This plate carries one footbar pivot under a reformer's side rail. Datums are the pivot's axis, the rail's outer face and the rail's flat underside.

- **Welded below it:** a 19.05 mm round axle, crossing the rail and reaching 44 mm in from the outer face; and a 19.05 mm square block, 20 mm in, from 9.5 to 111.5 mm footward of the axis.
- **Fixing:** M6 x 12 button screws from above, through the rail's 5 mm flange, on a line 20 mm in. Wheels run further inward, and the screws take no nuts.
- **Folded footbar:** it must come to rest on this part by a pin head 22 mm in diameter. The head's centre is then 106.7 mm footward of the axis and 11 mm above the underside; it spans 3.1 to 8.1 mm outside the rail. A moving strut begins at 8.2 mm.

Loads are 1.7 kN on the axle and 1.9 kN down from the pin head. Quantity: 3,000 a year, half of them for the opposite rail.

The resting pin head's underside is level with the rail's underside, and so is the top of a plate bolted there. A flat plate can therefore do both jobs: it gets a ledge 50 mm long that stands 7 mm out past the rail. The pin head overlaps it by 3.9 mm, and 1.2 mm stays free to the strut.

The ledge load pries the plate about its inner edge. 1.9 kN x 49 / 24 is about 3.9 kN on the nearest M6 screw, or 195 MPa. That screw sits 16 mm from the pin head's centre along the rail.

I choose 6.35 mm S355, which gives M6 six turns of thread, tapped in the plate. The plate is 234 x 44 mm, so the axle is welded over its whole width. The three holes lie 123 mm footward and 20 and 85 mm headward of the axis, clear of block and axle. It is laser cut, tumbled, tapped, welded and powder coated. Flat and without bends, it serves the opposite rail when turned over.

CAD program (OpenSCAD, mm):

```openscad
// Pivot plate. x = 0 is its middle, 18 mm footward of the pivot's axis, +x headward;
// y = 0 is the rail's outer face, +y outward; z = 0 is the middle of its thickness.
// PIVOT_PLATE_X and PIVOT_SCREW_XS count from the rail's foot end, where the axis is at 375.

$fn = 96;

T6 = 6.35;
RAIL_Y = 290;
FLANGE_SCREW_Y = 270;  // outside the wheels' path
PIVOT_PLATE_X = 357;
PIVOT_PLATE = [234, 44];
PIVOT_SCREW_XS = [252, 395, 460];
LEDGE = [50, 7];  // laid flat, the footbar rests on these by the heads of its strut pins, and the struts are unloaded

CORNER_R = 2.5;
SCREW_D = 6;

module outline() {
    translate([-PIVOT_PLATE[0] / 2, -PIVOT_PLATE[1]]) {
        square(PIVOT_PLATE);
        square([LEDGE[0], PIVOT_PLATE[1] + LEDGE[1]]);  // ledge
    }
}

module plate() {
    linear_extrude(height = T6, center = true)
        difference() {
            // rounds the outer corners and the ledge's inner one
            offset(r = -CORNER_R) offset(r = 2 * CORNER_R) offset(delta = -CORNER_R)
                outline();
            for (x = PIVOT_SCREW_XS)
                translate([x - PIVOT_PLATE_X, FLANGE_SCREW_Y - RAIL_Y])
                    circle(d = SCREW_D);
        }
}

plate();
```
